- Closes the bottom of an upright electrical cabinet and lets cables out downward.
- Datum: the middle of the front edge, x to the rear.
- Cabinet shell: 600 mm wide, 255 mm deep, sheet 1.9 mm, standing on this part.
- Behind the shell is a sheet wall with its rear face at x = 335. The gap between them must be closed too.
- Cable entry frame, on the upper side: 84 by 204 mm, centred at x = 186, y = 45. Its cable slots lie within 74 by 160 mm, long side across, with M5 threads 92 mm to each side of its centre.
- The cabinet, about 130 kg, stands on a pedestal under this part: a channel of 4.76 mm sheet, open to the rear, from x = 126 to x = 326 and 329 mm wide. Straps to the rear wall keep the cabinet upright. Cable pull acts here too.
- Dust must stay out. 40 a year.

The shell's rear wall crosses both sides of the pedestal, so the weight passes straight down through the sheet: 1,275 N on two crossings of 1.9 by 4.76 mm is about 70 MPa, half of the 140 MPa that DC01 can be counted on to bear. Otherwise this is a cover, and the questions are its outline and its opening. I cut it by laser from 3.04 mm DC01, thicker than the shell, so that it stays flat when the shell is welded to it and under the entry frame.

It measures 335 by 600 mm. The shell needs only 255 of the depth; the other 80 mm run on to the wall behind and close the gap there, which saves a separate strip.

The opening is 74 by 160 mm and spans all of the entry frame's slots, so no sheet edge stands in a cable's way. Its corners have a 2 mm radius. Two 5.5 mm holes take the frame's screws from below. These are driven before the cabinet is set on its pedestal, which then encloses their heads on three sides. The edges of the outline and the opening are broken by 0.4 mm, which also helps the paint to hold on them.

CAD program (build123d, mm):

```python
"""Cabinet floor."""

import math
from collections import namedtuple
from build123d import *

UP = (0, 0, 1)
SIDES = (-1, 1)
T3 = 3.04
PITCH = {3: 0.5, 4: 0.7, 5: 0.8, 6: 1, 8: 1.25, 10: 1.5, 12: 1.75, 14: 2, 16: 2, 20: 2.5}  # ISO 261
CLEAR = {3: 3.4, 4: 4.5, 5: 5.5, 6: 6.6, 8: 9, 10: 11, 12: 13.5, 16: 17.5}  # ISO 273; holes in which a piece is set are wider
SINK = 2.24  # head of ISO 10642, in diameters
EDGE_BREAK = 0.4  # on the open cut edges of pieces that are too large for the tumbler
Bore = namedtuple("Bore", "at way d depth kind pitch")


def holes(points, way, d, depth, kind="clear", pitch=None):
    """Like holes. Kinds: clear, sink (countersunk), ream, dowel (reamed, blind), tap (through) and blind (tapped)."""
    return [Bore(at, way, d, depth, kind, pitch or PITCH.get(d)) for at in points]


def grid(xs, ys, zs):
    return [(x, y, z) for x in xs for y in ys for z in zs]


def both(*sizes, about=0):
    return sorted(about + side * size for size in sizes for side in SIDES)


CAB_X0 = -1420
CAB_HALF_W = 300
BACK_X = -1085
LID_L = BACK_X - CAB_X0
CABLE_SLOT = (186, 45, 74, 160)
ENTRY_TAPS = holes(grid([0], both(CABLE_SLOT[3] / 2 + 12), [0]), UP, 5, 11, "blind")
CABINET_FLOOR_HOLES = holes([(CABLE_SLOT[0], CABLE_SLOT[1] + h.at[1], 0) for h in ENTRY_TAPS], UP, CLEAR[5], T3)
CUT = Mode.SUBTRACT


def frame(at, way, x=None):
    """A place whose z points along way."""
    return Plane(origin=at, x_dir=x, z_dir=way).location


def drill(bores):
    for d, depth, kind, pitch in dict.fromkeys(h[2:] for h in bores):
        with Locations(*[frame(h.at, -Vector(h.way)) for h in bores if h[2:] == (d, depth, kind, pitch)]):
            if kind == "sink":
                CounterSinkHole(CLEAR[d] / 2, SINK * d / 2, depth, 90)
            elif kind == "exit":
                CounterSinkHole((d - pitch) / 2, d / 2 + EDGE_BREAK, depth, 90)
            elif kind == "blind":
                CounterBoreHole((d - pitch) / 2, d / 2, depth, depth + 2 * pitch)
            else:
                Cylinder(d / 2, depth, align=(Align.CENTER, Align.CENTER, Align.MAX), mode=CUT)


def rectangle(xs, ys):
    return [(xs[0], ys[0]), (xs[1], ys[0]), (xs[1], ys[1]), (xs[0], ys[1])]


def polygon(points, mode=Mode.ADD):
    turn = sum(a[0] * b[1] - b[0] * a[1] for a, b in zip(points, points[1:] + points[:1]))
    Polygon(*(points if turn > 0 else points[::-1]), align=None, mode=mode)


def plate(plane, t, outline, bores=(), windows=(), corner=0):
    """A flat piece. Windows are (u, v, width, height) on its plane."""
    with BuildPart() as piece:
        with BuildSketch(plane) as blank:
            polygon(outline)
            if corner:
                fillet(blank.vertices(), corner)
            for u, v, w, h in windows:
                with Locations((u, v)):
                    RectangleRounded(w, h, math.ceil(t / 2), mode=CUT)
        extrude(amount=t)
        drill(bores)
    return piece.part


def cut_faces(blank, t):
    """The faces that run through the thickness of a plate or folded sheet."""
    return blank.faces().filter_by(lambda face: any(math.isclose(edge.length, t) for edge in face.edges()))


def cabinet_floor_blank():
    return plate(Plane.XY, T3, rectangle((0, LID_L), both(CAB_HALF_W)), windows=[CABLE_SLOT], corner=4)


blank = cabinet_floor_blank()
t = T3
bores = CABINET_FLOOR_HOLES

with BuildPart() as piece:
    add(blank)
    chamfer([edge for face in cut_faces(piece.part, t) for edge in face.edges() if not math.isclose(edge.length, t)], EDGE_BREAK)
    drill(bores)

result = piece.part
```
